At a robot's elbow a crank swings freely beside the lower arm and passes on the forces that keep the load level. This part carries the crank.

Heights are from the arm's machined seat.
- The seat is 170 mm across in a recess 3 mm deep, with twelve M10 threads on a 132 mm circle.
- The crank's hub starts at 27 mm. It holds a 75 x 95 x 10 mm lip seal, then two 60 x 95 x 23 mm tapered roller bearings, back to back, from 40 to 96 mm.
- An M60 x 2 lock nut, 15 mm high, sets their preload. The outer inner ring must slide as it does so.
- The hub's cap is closed at 117 mm.
- The links pull with up to 25 kN together in an emergency stop, acting 10 mm below the seat face.
- The hub is packed with grease at assembly. 400 a year.

Bearings, seal and nut set most diameters, which leaves the flange, the lengths and the steel. I turn it in one piece from 42CrMo4. Pilot, seal land, journal and thread are cut in one chucking, so they share an axis; land and journal are then ground.

The flange is 169.94 mm across and 18 mm thick. Counterbores 10 mm deep sink each M10 head flush and leave 8 mm under it.

The 75 mm land runs up to 40 mm, where its shoulder backs the first bearing. Its edge is tapered to let the seal's lip on. The journal is 59.98 mm, so the inner rings slide while the nut sets the preload. A 57 mm relief lets the thread run out. The end stands at 116 mm, 1 mm inside the cap.

At the shoulder the links bend the shaft with 25 kN x 50 mm = 1.25 kN m. On 60 mm that is 59 MPa, which keeps the crank stiff. But the stress peaks in the corner between journal and shoulder, and no grinding wheel cuts that corner sharp. So it has a 1 mm radius, which the bearing's own 1.5 mm corner clears. This holds the peak to about 2.9 times the 59 MPa, or 170 MPa, which 42CrMo4 bears easily.

CAD program (build123d, mm):

```python
"""Stub shaft."""

import math
from collections import namedtuple
from build123d import *

LOWER_L = 1150
LEAD = 0.6                      # lead-in chamfers
RING_LEAD, RING_SLOPE = 3, math.tan(math.radians(30))
SLIDING = 0.02
PILOT_PLAY = 0.06               # off every spigot
DOWEL_FLOAT = 0.5               # each way, in the slot of a dowel that only clocks its piece
CLEAR = {3: 3.4, 4: 4.5, 5: 5.5, 6: 6.6, 8: 9, 10: 11, 12: 13.5, 16: 17.5, 20: 22}
COUNTERBORE = {6: 11, 8: 15, 10: 18, 12: 20, 16: 26}
DOWN = (0, 0, -1)


def spread(count, first=0):
    return [first + 360 * k / count for k in range(count)]


def polar(r, angle, about=(0, 0)):
    return about[0] + r * math.cos(math.radians(angle)), about[1] + r * math.sin(math.radians(angle))


def circle(pcd, angles, about=(0, 0)):
    return [polar(pcd / 2, a, about) for a in angles]


Ring = namedtuple("Ring", "bore od width")
HUB_BEARING = Ring(60, 95, 23)
HUB_SEAL = Ring(75, 95, 10)
LINK_NUT, HUB_NUT = Ring(30, 45, 10), Ring(60, 80, 15)                                                                           # KM6, KM12 with their friction rings
NUT_PITCH = {LINK_NUT: 1.5, HUB_NUT: 2}
RIB_W = 10
SEAL_GAP = 3
Seat = namedtuple("Seat", "at way d depth cored fit sealed", defaults=(0, False, False))   # milled round; cored: the opening that is there before; sealed: an O-ring slides in
Flat = namedtuple("Flat", "at way along length width depth")                # faced strip
Slit = namedtuple("Slit", "at way inward length width depth")               # sawn inward from `at`, square to `way`
Slot = namedtuple("Slot", "at way along d depth")                           # milled for a dowel; `along` points to the round fit that it pairs with
Drilled = namedtuple("Drilled", "at way d depth tap thread ream pitch", defaults=(0, 0, False, None))
Turned = namedtuple("Turned", "start outside inside land", defaults=((), None))     # (diameter, length) steps along Z; land: the step that a lip seal slides on to from +Z


def moved(at, way, distance):
    return tuple(a + w * distance for a, w in zip(at, way))


def sunk(at, way, m, sink, depth):
    """A counterbored clearance hole."""
    return [Seat(at, way, COUNTERBORE[m], sink), Drilled(moved(at, way, sink), way, CLEAR[m], depth - sink)]


def spun(points):
    """The solid that an outline of (r, z) points gives about Z."""
    return Solid.revolve(Face(Wire.make_polygon([(r, 0, z) for r, z in points])), 360, Axis.Z)


def cutter(f):
    if isinstance(f, Flat):
        return Plane(f.at, f.along, f.way).location * Pos(-f.length / 2, -f.width / 2, -1) * Solid.make_box(f.length, f.width, f.depth + 1)
    if isinstance(f, Slit):
        return Plane(f.at, f.inward, f.way).location * Pos(-1, -f.length / 2 - 1, -f.width / 2) * Solid.make_box(f.depth + 1, f.length + 2, f.width)
    r = f.d / 2
    if isinstance(f, Slot):
        return prism([(x, 0, r) for x in (-DOWEL_FLOAT, DOWEL_FLOAT)], -0.5, f.depth, on=Plane(f.at, f.along, f.way))
    if isinstance(f, Seat):
        wide, deep = (RING_LEAD * RING_SLOPE, RING_LEAD) if f.sealed else (LEAD, LEAD)
        points = [*([(r + wide, -0.5), (r + wide, 0), (r, deep)] if f.fit else [(r, -0.5)]), (r, f.depth), (0, f.depth)]
    else:
        mouth = [(f.tap / 2, -0.5), (f.tap / 2, f.thread), (r, f.thread)] if f.tap else [(r, -0.5)]
        points = [*mouth, (r, f.depth - 0.15 * f.ream), (0, f.depth - 0.15 * f.ream + 0.3 * f.d)]
    return Plane(f.at, z_dir=f.way).location * spun([(0, -0.5), *points])


def machine(features):
    """Cuts faces and seats one by one, then all holes, from the part being built."""
    large = [f for f in features if isinstance(f, (Flat, Slit)) or f.d > 26]
    for f in large:
        add(cutter(f), mode=Mode.SUBTRACT)
    for kind in (Seat, Slot, Drilled):
        if small := [cutter(f) for f in features if isinstance(f, kind) and f not in large]:
            add(small, mode=Mode.SUBTRACT)


def outline(discs, inset=0.0, z=0.0):
    """The anticlockwise belt round circles (x, y, r); a negative r is a hollow curve."""
    discs = [(x, y, r - inset) for x, y, r in discs]
    if len(discs) == 1:
        return Wire.make_circle(discs[0][2], Plane((*discs[0][:2], z)))
    pairs = list(zip(discs, discs[1:] + discs[:1]))
    normals = [math.degrees(math.atan2(b[1] - a[1], b[0] - a[0]) - math.acos((a[2] - b[2]) / math.dist(a[:2], b[:2]))) for a, b in pairs]
    on = lambda disc, angle: (*polar(disc[2], angle, disc), z)
    edges = []
    for k, (a, b) in enumerate(pairs):
        sweep = (normals[k] - normals[k - 1]) % 360 - 360 * (a[2] < 0)
        edges += [Edge.make_three_point_arc(on(a, normals[k - 1]), on(a, normals[k - 1] + sweep / 2), on(a, normals[k])),
                  Edge.make_line(on(a, normals[k]), on(b, normals[k]))]
    return Wire(edges)


def lofted(discs, levels, low=0, high=0, on=Plane.XY):
    """A loft through an outline at levels (z, inset), with its lower and upper edges rounded."""
    solid = Solid.make_loft([outline(discs, inset, z) for z, inset in levels], ruled=True)
    for radius, end in ((low, 0), (high, -1)):
        if radius:
            solid = solid.fillet(radius, solid.faces().sort_by(Axis.Z)[end].edges())
    return on.location * solid


def prism(discs, z0, z1, low=0, high=0, on=Plane.XY):
    return lofted(discs, [(z0, 0), (z1, 0)], low, high, on)


def contour(start, steps, inside=False, land=None):
    """(r, z) points of a stepped shaft or bore, with a chamfer on every standing edge."""
    way, points, z = (-1 if inside else 1), [], start
    for k, (d, length) in enumerate(steps):
        stands = lambda j: d > 0 and (not 0 <= j < len(steps) or way * (d - steps[j][0]) > 2 * LEAD)
        points += [(d / 2 - way * LEAD, z), (d / 2, z + LEAD)] if stands(k - 1) else [(d / 2, z)]
        z += length
        taper = round(math.sqrt(d) / 4, 1)      # lead-in of DIN 3760
        wide, long = (taper, 2 * taper) if k == land else (LEAD, LEAD)
        points += [(d / 2, z - long), (d / 2 - way * wide, z)] if stands(k + 1) else [(d / 2, z)]
    return points


HEAD_FLOOR = 178
HEAD_AT = (LOWER_L, 0)
STUB_SCREWS = circle(132, spread(12), HEAD_AT)
HUB_FACE = 205


def journal(bearing, nut):
    """Sliding seat of two cones, thread relief and the thread of the lock nut that preloads them, which runs two pitches past its friction ring"""
    return [(bearing.bore - SLIDING, 2 * bearing.width + RIB_W - 3), (bearing.bore - 3, 4), (bearing.bore, nut.width + 2 * NUT_PITCH[nut])]


STUB_FLANGE_T = 18
SHOULDER_R = 1                  # between journal and shoulder; the bearing's own corner is 1.5
SHOULDER_AT = ((HUB_BEARING.bore - SLIDING) / 2, 0, HUB_FACE + HUB_SEAL.width + SEAL_GAP - HEAD_FLOOR)
STUB_SHAFT = Turned(0, [(170 - PILOT_PLAY, STUB_FLANGE_T), (HUB_SEAL.bore, HUB_FACE + HUB_SEAL.width + SEAL_GAP - HEAD_FLOOR - STUB_FLANGE_T), *journal(HUB_BEARING, HUB_NUT)], land=1)
STUB_SHAFT_HOLES = [f for x, y in STUB_SCREWS for f in sunk((x - LOWER_L, y, STUB_FLANGE_T), DOWN, 10, 10, STUB_FLANGE_T + 1)]
t = STUB_SHAFT
holes = STUB_SHAFT_HOLES

inside = t.inside or [(0, sum(length for _, length in t.outside))]
with BuildPart() as part:
    with BuildSketch(Plane.XZ):
        Polygon(*contour(t.start, t.outside, land=t.land), *contour(t.start, inside, True)[::-1], align=None)
    revolve(axis=Axis.Z)
    fillet(part.edges().filter_by(GeomType.CIRCLE).sort_by_distance(SHOULDER_AT)[0], SHOULDER_R)
    machine(holes)

result = part.part
```
